This is the left end column of a freezer rack. It holds four cryoboxes, 133 x 133 x 52 mm and 4.5 N each, loaded level from its open front. Heights run from its foot, depths from the front; left and right are as seen from the back.

- Bays: 135 to 140 mm wide, 54 to 57 mm high. A finger pushes boxes out from behind.
- Flat plates, 143 mm deep, lie at heights 0 and 223.2 mm and tie it to the rack.
- Four 1.5 mm wire bails pivot at heights 11.9, 67.3, 122.7 and 178.1 mm, depth 12 mm. Their hooked ends need 3.3 mm holes. Their legs, 139.1 mm over the outside, spring outward and must snap shut leaning 21 degrees forward (lowest: 32).
- Left side: a 3 mm wire handle pivots at height 73.5 mm on two inward pins, its legs 76 mm apart about mid-depth. It pulls 55 N.
- Right side: 73.5 mm of room from the centreline.
- -196 to +121 °C, wet washing; 1,500 a year.

One sheet can be back, walls, shelves and hinges at once, so the column is a U of 0.9 mm stainless 304, turret punched and folded on a brake. At 1,500 a year, dies for so large a blank would not pay.

The walls stand 139.2 mm apart, just outside the bails' legs. Ledges folded in from the windows reach 19 mm inward at 55.4 mm pitch, leaving at least 54.5 mm of height. Flanges 20 mm wide at foot and head take the spot welds, and the lower ones carry the first box. Slots of 114 x 25 mm in the back admit a finger.

Ribs 0.5 mm high ahead of each pivot catch the legs by 0.45 mm. The front edges are hemmed outward by 2.7 mm, so the walls' raw front edges point away from the hand, and the hem stays within the room on the right.

For the handle, two loops 5 mm wide are lanced from the left wall, and closed round the pins once it is in. That wall also has a fourth window.

The model, in FreeCAD:

```python
"""Left column. x runs to the right as seen from the back, y up from the foot, z from the open front to the back."""

import math

import FreeCAD as App
import Part
from FreeCAD import Vector

T = 0.9                                 # 20 gauge
BEND_R = T                              # inside
HEM_R = T                               # an open hem, at the brake's least radius
OUTER_R, HEM_OUTER_R = BEND_R + T, HEM_R + T
EDGE_BREAK = 0.25                       # brushed onto slots, windows, reliefs and hem ends
BAYS = 4
WIDTH, HEIGHT, DEPTH = 141, 225 - 2 * T, 143
SHELF_PITCH = 55.4
HEM = 10
FLANGE, FLANGE_FRONT = 20, 21           # foot and head flanges: width, set-back from the open side
CHAMFER = 6                             # lead-in corners of flanges and ledges
MITRE_GAP, CORNER_RELIEF = 0.5, 2.5
SLOT_L, SLOT_W, SLOT_R = 114, 25, 1     # back slots and wall windows
FIRST_SLOT, TOP_SLOT, TOP_WINDOW = 47, 204, 199
LEDGE_W, LEDGE_L, LEDGE_RELIEF = 20, 102, 1.5
PIVOT_UP, PIVOT_Z = 11, 12              # bail holes: above each shelf, behind the open side
PIVOT_D = 3.3                           # a finished hook passes through
RIB_L, RIB_W = 10, 1.2                  # detent ribs, at their top
RIB_H, RIB_R = 0.5, 1.2                 # height and crest radius
RIB_AT, LOW_RIB_AT = (5, 5), (2.5, 6)   # above and ahead of the hole; the lowest bail leans further forward
LOOP_Y, LOOP_SPAN, LOOP_W = 73.5, 61, 5     # handle loops
LOOP_H, LOOP_R = 4.4, 2                 # lanced long and flat, then closed round the pins
SPOT_D, SPOT_DENT = 4, 0.1
SIDE_SPOT_X, SIDE_SPOT_ZS = 59.5, (43, 120)
BACK_SPOT_X, BACK_SPOT_Z = 39, 132.5
WALL_X = WIDTH / 2 - T                  # inside face of a wall
SHELF_YS = [T + i * SHELF_PITCH for i in range(BAYS)]
SLOT_YS = [FIRST_SLOT + i * SHELF_PITCH for i in range(BAYS - 1)] + [TOP_SLOT]
WINDOW_YS = [y + LEDGE_RELIEF - SLOT_W / 2 for y in SHELF_YS[1:]]
PIVOT_YS = [y + PIVOT_UP for y in SHELF_YS]
RIBS = [(y + up, PIVOT_Z - ahead) for y, (up, ahead) in zip(PIVOT_YS, [LOW_RIB_AT] + [RIB_AT] * (BAYS - 1))]
LOOP_ZS = [(DEPTH - LOOP_SPAN) / 2, (DEPTH + LOOP_SPAN) / 2]
LOOP_PEAK = LOOP_H + LOOP_R * (math.sqrt(2) - 1)    # where the 45 degree flanks meet
LOOP_PATH = [(-LOOP_PEAK, 0), (0, LOOP_PEAK), (LOOP_PEAK, 0)]
COLUMN_SPOTS = [(side * x, z) for side in (-1, 1)
                for x, z in [(BACK_SPOT_X, BACK_SPOT_Z), *[(SIDE_SPOT_X, z) for z in SIDE_SPOT_ZS]]]
EPS = 0.01                              # for finding edges by place


def make_rib():
    """An emboss along y that rises from z = 0, with flanks at 45 degrees."""
    top = RIB_W / 2
    base = top + RIB_H
    y = RIB_L / 2 - top
    section = Part.makePolygon([Vector(-base, -y, 0), Vector(base, -y, 0), Vector(top, -y, RIB_H),
                                Vector(-top, -y, RIB_H), Vector(-base, -y, 0)])
    middle = Part.Face(section).extrude(Vector(0, 2 * y, 0))
    end = Part.makeCone(base, top, RIB_H, Vector(0, y, 0), Vector(0, 0, 1), 180)
    other_end = end.rotated(Vector(0, 0, 0), Vector(0, 0, 1), 180)
    rib = middle.fuse([end, other_end]).removeSplitter()
    return rib.makeFillet(RIB_R, [e for e in rib.Edges if e.CenterOfMass.z > RIB_H - EPS])


def make_slot(depth):
    """A cutter for a slot along x, with rounded corners, that rises from z = 0."""
    block = Part.makeBox(SLOT_L, SLOT_W, depth, Vector(-SLOT_L / 2, -SLOT_W / 2, 0))
    return block.makeFillet(SLOT_R, [e for e in block.Edges if abs(e.CenterOfMass.z - depth / 2) < EPS])


def make_window(x, y, depth):
    """A cutter for a wall window, from x towards +x."""
    place = App.Placement(Vector(x, y, DEPTH / 2), App.Rotation(Vector(0, 1, 0), 90))
    return make_slot(depth).transformed(place.toMatrix())


def window_rims(shape, ys):
    """The edges round the windows at ys, on both faces of the walls."""
    rims = []
    for e in shape.Edges:
        c = e.CenterOfMass
        if (any(abs(c.y - y) < SLOT_W / 2 + EPS for y in ys)
                and abs(c.z - DEPTH / 2) < SLOT_L / 2 + EPS
                and min(abs(abs(c.x) - WALL_X), abs(abs(c.x) - WIDTH / 2)) < EPS):
            rims.append(e)
    return rims


def make_ledge():
    """The right ledge of a shelf at y = 0."""
    z = DEPTH / 2 - LEDGE_L / 2
    tip = WIDTH / 2 - LEDGE_W
    top = LEDGE_RELIEF + EDGE_BREAK
    centre = Vector(WALL_X - BEND_R, BEND_R, z)
    outer = Part.makeCircle(OUTER_R, centre, Vector(0, 0, 1), 270, 360)
    inner = Part.makeCircle(BEND_R, centre, Vector(0, 0, 1), 270, 360)
    root = Part.makePolygon([Vector(WIDTH / 2, BEND_R, z), Vector(WIDTH / 2, top, z),
                             Vector(WALL_X, top, z), Vector(WALL_X, BEND_R, z)])
    shelf = Part.makePolygon([Vector(centre.x, 0, z), Vector(tip, 0, z),
                              Vector(tip, -T, z), Vector(centre.x, -T, z)])
    ledge = Part.Face(Part.Wire([outer, root, inner, shelf])).extrude(Vector(0, 0, LEDGE_L))
    corners = [e for e in ledge.Edges
               if e.CenterOfMass.x < tip + EPS and abs(e.CenterOfMass.z - DEPTH / 2) > LEDGE_L / 2 - EPS]
    return ledge.makeChamfer(CHAMFER, corners)


def make_column():
    # Back, walls and flanges, as a tray that is open at z = 0
    blocks = []
    for inset, radius in ((0, OUTER_R), (T, BEND_R)):
        block = Part.makeBox(WIDTH - 2 * inset, HEIGHT - 2 * inset, DEPTH - inset,
                             Vector(inset - WIDTH / 2, inset, 0))
        blocks.append(block.makeFillet(radius, [e for e in block.Edges if e.CenterOfMass.z > 1]))
    column = blocks[0].cut(blocks[1])

    # Reliefs at the back's corners
    column = column.cut([Part.makeBox(2 * CORNER_RELIEF, 2 * CORNER_RELIEF, 2 * CORNER_RELIEF,
                                      Vector(x - CORNER_RELIEF, y - CORNER_RELIEF, DEPTH - CORNER_RELIEF))
                         for x in (-WIDTH / 2, WIDTH / 2) for y in (0, HEIGHT)])
    # All edges there but the reliefs' own inner corners, which are as long as the plate is thick
    rims = [e for e in column.Edges
            if abs(e.CenterOfMass.x) > WIDTH / 2 - CORNER_RELIEF - EPS
            and abs(e.CenterOfMass.y - HEIGHT / 2) > HEIGHT / 2 - CORNER_RELIEF - EPS
            and e.CenterOfMass.z > DEPTH - CORNER_RELIEF - EPS
            and abs(e.Length - T) > EPS]
    column = column.makeChamfer(EDGE_BREAK, rims)

    # Flanges: their inner outline and their mitres
    inner = WIDTH / 2 - FLANGE
    half = [(WIDTH / 2, 0), (WIDTH / 2, FLANGE_FRONT), (inner + CHAMFER, FLANGE_FRONT),
            (inner, FLANGE_FRONT + CHAMFER), (inner, DEPTH - FLANGE)]
    points = [Vector(x, -OUTER_R, z) for x, z in half + [(-x, z) for x, z in reversed(half)]]
    outline = Part.Face(Part.makePolygon(points + points[:1])).extrude(Vector(0, 2 * OUTER_R, 0))
    column = column.cut([outline, outline.translated(Vector(0, HEIGHT, 0))])
    for side in (-1, 1):
        for y in (0, HEIGHT):
            mitre = Part.makeBox(2 * FLANGE, 2 * OUTER_R, MITRE_GAP, Vector(-FLANGE, -OUTER_R, -MITRE_GAP / 2))
            mitre.rotate(Vector(0, 0, 0), Vector(0, 1, 0), -45 * side)
            mitre.translate(Vector(side * (inner + FLANGE / 2), y, DEPTH - FLANGE / 2))
            column = column.cut(mitre)

    # The electrodes' dents in the flanges, which come with the welding
    column = column.cut([Part.makeCylinder(SPOT_D / 2, 2 * SPOT_DENT, Vector(x, y - SPOT_DENT, z), Vector(0, 1, 0))
                         for y in (T, HEIGHT - T) for x, z in COLUMN_SPOTS])

    # Front edges, hemmed outward
    column = column.cut(Part.makeBox(WIDTH, HEIGHT, HEM_OUTER_R, Vector(-WIDTH / 2, 0, 0)))
    x, y, z = WIDTH / 2 + HEM_R, OUTER_R, HEM_OUTER_R
    outer_arc = Part.Arc(Vector(x - HEM_OUTER_R, y, z), Vector(x, y, z - HEM_OUTER_R),
                         Vector(x + HEM_OUTER_R, y, z)).toShape()
    leg = Part.makePolygon([Vector(x + HEM_OUTER_R, y, z), Vector(x + HEM_OUTER_R, y, HEM),
                            Vector(x + HEM_R, y, HEM), Vector(x + HEM_R, y, z)])
    inner_arc = Part.Arc(Vector(x + HEM_R, y, z), Vector(x, y, z - HEM_R), Vector(x - HEM_R, y, z)).toShape()
    root = Part.makeLine(Vector(x - HEM_R, y, z), Vector(x - HEM_OUTER_R, y, z))
    hem = Part.Face(Part.Wire([outer_arc, leg, inner_arc, root])).extrude(Vector(0, HEIGHT - 2 * OUTER_R, 0))
    column = column.fuse([hem, hem.mirror(Vector(0, 0, 0), Vector(1, 0, 0))]).removeSplitter()
    ends = [e for e in column.Edges
            if abs(abs(e.CenterOfMass.y - HEIGHT / 2) - (HEIGHT / 2 - OUTER_R)) < EPS
            and e.CenterOfMass.z < FLANGE_FRONT - T]
    column = column.makeChamfer(EDGE_BREAK, ends)

    # Slots in the back
    slot = make_slot(T)
    column = column.cut([slot.translated(Vector(0, y, DEPTH - T)) for y in SLOT_YS])
    rims = [e for e in column.Edges
            if abs(e.CenterOfMass.x) < SLOT_L / 2 + EPS
            and any(abs(e.CenterOfMass.y - y) < SLOT_W / 2 + EPS for y in SLOT_YS)
            and min(abs(e.CenterOfMass.z - DEPTH), abs(e.CenterOfMass.z - DEPTH + T)) < EPS]
    column = column.makeChamfer(EDGE_BREAK, rims)

    # Windows and bail holes, through both walls
    column = column.cut([make_window(-WIDTH / 2, y, WIDTH) for y in WINDOW_YS])
    column = column.makeChamfer(EDGE_BREAK, window_rims(column, WINDOW_YS))
    column = column.cut([Part.makeCylinder(PIVOT_D / 2, WIDTH, Vector(-WIDTH / 2, y, PIVOT_Z), Vector(1, 0, 0))
                         for y in PIVOT_YS])

    # Ledges, folded in from the top of each window
    ledge = make_ledge()
    ledges = [ledge, ledge.mirror(Vector(0, 0, 0), Vector(1, 0, 0))]
    column = column.fuse([part.translated(Vector(0, y, 0)) for y in SHELF_YS[1:] for part in ledges])
    column = column.removeSplitter()

    # Detent ribs, embossed inward in front of each bail's legs
    rib = make_rib()

    def ribs_at(x):
        return [rib.transformed(App.Placement(Vector(side * x, y, z),
                                              App.Rotation(Vector(0, 1, 0), -90 * side)).toMatrix())
                for side in (-1, 1) for y, z in RIBS]

    column = column.fuse(ribs_at(WALL_X)).removeSplitter()
    return column.cut(ribs_at(WIDTH / 2))


side = -1

column = make_column()
column = column.cut(make_window(-WIDTH / 2, TOP_WINDOW, T))
column = column.makeChamfer(EDGE_BREAK, window_rims(column, [TOP_WINDOW]))

# Handle loops
foot = LOOP_PATH[-1][0] + LOOP_R
points = [Vector(x, y, -LOOP_W / 2)
          for x, y in [(-foot, 0), *LOOP_PATH, (foot, 0), (foot, -T), (-foot, -T), (-foot, 0)]]
arch = Part.Face(Part.makePolygon(points)).extrude(Vector(0, 0, LOOP_W))
bends = [e for e in arch.Edges
         if abs(e.CenterOfMass.z) < EPS and e.CenterOfMass.y > -EPS and abs(e.CenterOfMass.x) < foot - EPS]
arch = arch.makeFillet(LOOP_R, bends)
arch = arch.rotated(Vector(0, 0, 0), Vector(0, 0, 1), -90 * side)
column = column.fuse([arch.translated(Vector(side * WIDTH / 2, LOOP_Y, z)) for z in LOOP_ZS]).removeSplitter()
column = column.cut([arch.translated(Vector(side * WALL_X, LOOP_Y, z)) for z in LOOP_ZS])

result = column.removeSplitter()
Part.show(result)
```
